An electrode arm on a pH meter swivels on this column, which also holds the arm's lower link and levelling rod, so that the electrode stays within 3° of vertical. From the axis at its foot (x forward, z up, mm), it stands on a flat bracket, round a 30.8 peg 11 high and a 16.4 mast ending at z 72 in a 6.7 hole through a 2.5 thick top; below that top, a 1.9 high wave washer (35 N), a washer and a 2.9 screw pull it down, and two stops, z 11 to 17 and 14.5 from the axis, leave a 2.5 wide catch 150° of swing. The link turns on a 3.97 pin at 0,108.5, has a 14 wide channel whose web, 14 from the pin, stops 10.5 short of it along the link and goes on as a 7 wide tongue, curved round the pin at an outer radius of 17 to an edge straight behind it, and must stop at 55° and 128° from forward; the 2.66 thick rod brings 815 N mm / 7.9 mm = 103 N to a 3x12 dowel at 10,108.5; 5,000 a year.

Two bearings and two pivots must keep their places under steady load, so the post is moulded in PBT with 30% glass, which is stiff and hardly swells in water. Its two pivots are reamed in a jig afterwards: 4.00 mm for the 3.97 mm pin, and 2.98 mm so that the dowel stays put while the rod turns on it.

The foot has a 31 mm bore and 2.5 mm walls, hence 36 mm outside. A 6.5 mm journal hangs inside and runs in the mast's hole. Its shoulder stays 1 mm above the mast, so the post rests on its foot alone. A rib inside the bore meets the bracket's stops.

The top narrows to a 13 mm neck that fits the link's channel. A slot 7.4 mm wide at its floor takes the link's end and the rod. Between its chamfered ends the dowel bears on about 1.8 mm of each blade, which makes 103 / (2 x 1.8 x 3) = 9.5 MPa.

A step at the slot's rear stops the link at 55°, and shoulders on both blades meet its web at 128°.

CAD program (OpenSCAD, mm):

```openscad
// Post.

$fn = 96;
eps = 0.01;

WALL = 2.5;
PILOT = 2.3;
PEG_HEIGHT = 11;
STOP_RIB = [2.5, 6];
MAST_HEIGHT = 72;
JOURNAL = 6.5;
SWIVEL_SPRING = [10, 7, 1.9];
JOURNAL_END = MAST_HEIGHT - WALL - SWIVEL_SPRING[2];
POST = 36;
POST_FLATS = 23;
SCOOP = [18, 33];
SHOULDER = 72;
POST_HEIGHT = 108.5;
NECK = 13;
FORK_GAP = 7.4;
STOP_LEAN = 15;
LINK_R = 17;
LINK_WIDTH = 20;
LINK_WALL = 3;
LOWER_RANGE = [55, 128];
ROD_OFFSET = 10;
LOWER_ROD_ANGLE = 0;
PIN = 4;
ROD_PIN = 3;
ROD_GRIP = 0.02;

function polar(r, angle) = [r * cos(angle), 0, r * sin(angle)];

BASE_PIVOT = [0, 0, POST_HEIGHT];
LOWER_SHIFT = polar(ROD_OFFSET, LOWER_ROD_ANGLE);
ROD_HOLE = ROD_PIN - ROD_GRIP;
POST_HOLES = [[BASE_PIVOT, PIN], [BASE_PIVOT + LOWER_SHIFT, ROD_HOLE]];

// Round bosses or holes, from z0 to z1, narrowed by the draft angle.
module disc(d, z0, z1, taper = 0) {
    h = abs(z1 - z0);
    translate([0, 0, z0])
        mirror([0, 0, z1 < z0 ? 1 : 0])
            cylinder(h = h, d1 = d, d2 = d - 2 * h * tan(taper));
}

// Blocks or pockets, from z0 up to z1, narrowed by the draft angle.
module slab(size, z0, z1, spot = [0, 0], taper = 0) {
    h = z1 - z0;
    loss = 2 * h * tan(taper);
    translate([spot.x, spot.y, z0])
        linear_extrude(height = h, scale = [1 - loss / size.x, 1 - loss / size.y])
            square(size, center = true);
}

// A profile in x and z, extruded to both sides of y = 0.
module upright(width) {
    rotate([90, 0, 0])
        linear_extrude(height = width, center = true)
            children();
}

// What lies above the floor between the post's blades. Its rear step stops the lower link's tongue.
module fork_floor(drop) {
    z = POST_HEIGHT - LINK_R - 0.5 - drop;
    tip = BASE_PIVOT - polar(LINK_R, LOWER_RANGE[0]) - polar(drop, STOP_LEAN);
    step = [for (height = [z + 6, z]) [tip.x - (height - tip.z) * tan(STOP_LEAN), height]];
    polygon(concat(
        [[4.7 + drop / 4, z], [25, z + 20.3 * tan(30)], [25, 170], [-25, 170], [-25, z + 6]],
        step
    ));
}

// The post's form, so far inside its skin: a round-topped column with two flats, and a neck. The inside has draft.
module post_form(inset) {
    r = POST / 2 - inset;
    draft = inset > 0 ? 0.5 : 0;
    lean = tan(draft);
    top = r - lean * SHOULDER;
    foot = inset > 0 ? -eps : 0;  // the inside opens the bottom

    flat = POST_FLATS / 2 - inset;
    low = SCOOP[0] - inset * 0.4;
    high = SCOOP[1] - inset * 0.4;
    run = r + 0.5 - flat;
    rise = high - low;
    scoop_r = (run * run + rise * rise) / (2 * run);
    sweep = atan2(rise, scoop_r - run);
    steps = 20;

    difference() {
        rotate_extrude()
            polygon(concat(
                [[0, foot], [r - lean * foot, foot]],
                [for (i = [0 : 30]) [top * cos(3 * i), SHOULDER + top * sin(3 * i)]]
            ));
        rotate([90, 0, 90])
            linear_extrude(height = 2 * POST, center = true)
                for (side = [0, 1])
                    mirror([side, 0])
                        polygon(concat(
                            [for (i = [0 : steps])
                                [flat + scoop_r * (1 - cos(sweep * i / steps)),
                                 high - scoop_r * sin(sweep * i / steps)]],
                            [[r + 0.5, 100], [flat - lean * 67, 100]]
                        ));
    }
    // neck
    intersection() {
        disc(2 * top, SHOULDER, POST_HEIGHT, taper = draft);
        slab([2 * POST, NECK - 2 * inset], SHOULDER, POST_HEIGHT, taper = draft);
    }
}

// A stop inside a link's channel: the web lies flat on it when the link points at this angle.
module horn(pivot, angle, back) {
    root = pivot + polar(LINK_R - LINK_WALL, angle - 90);
    end = root + polar(19, angle);
    corners = [pivot, root, end, end + polar(2, angle + 90), pivot + back];
    polygon([for (corner = corners) [corner.x, corner.z]]);
}

// The room between the post's blades.
module fork_gap() {
    intersection() {
        upright(2 * NECK) fork_floor(0);
        slab([60, FORK_GAP], POST_HEIGHT - LINK_R - 1, 170, taper = -0.5);
    }
}

// The pivots: [spot, diameter], right through.
module ream(holes) {
    for (hole = holes)
        translate(hole[0])
            rotate([90, 0, 0])
                cylinder(d = hole[1], h = 2 * LINK_WIDTH, center = true);
}

module room() {
    difference() {
        post_form(WALL);
        upright(2 * POST) fork_floor(WALL);
        // stop rib
        slab([10, STOP_RIB[0]], PEG_HEIGHT + 0.5, POST_HEIGHT, [POST / 2 - 0.5, 0], taper = -0.5);
        // a boss whose end runs in the mast's top and takes the swivel's screw
        disc(JOURNAL + 2, MAST_HEIGHT + 1, POST_HEIGHT, taper = -0.5);
        disc(JOURNAL, MAST_HEIGHT + 1 + eps, JOURNAL_END, taper = 0.5);
    }
    disc(PILOT + 0.1, JOURNAL_END - eps, JOURNAL_END + 18, taper = 0.5);
}

module post() {
    difference() {
        union() {
            post_form(0);
            upright(NECK) {
                translate([0, POST_HEIGHT]) circle(LINK_R - 0.8);
                horn(BASE_PIVOT, LOWER_RANGE[1], polar(LINK_R - 1, 130));
            }
        }
        room();
        fork_gap();
        ream(POST_HOLES);
    }
}

post();
```
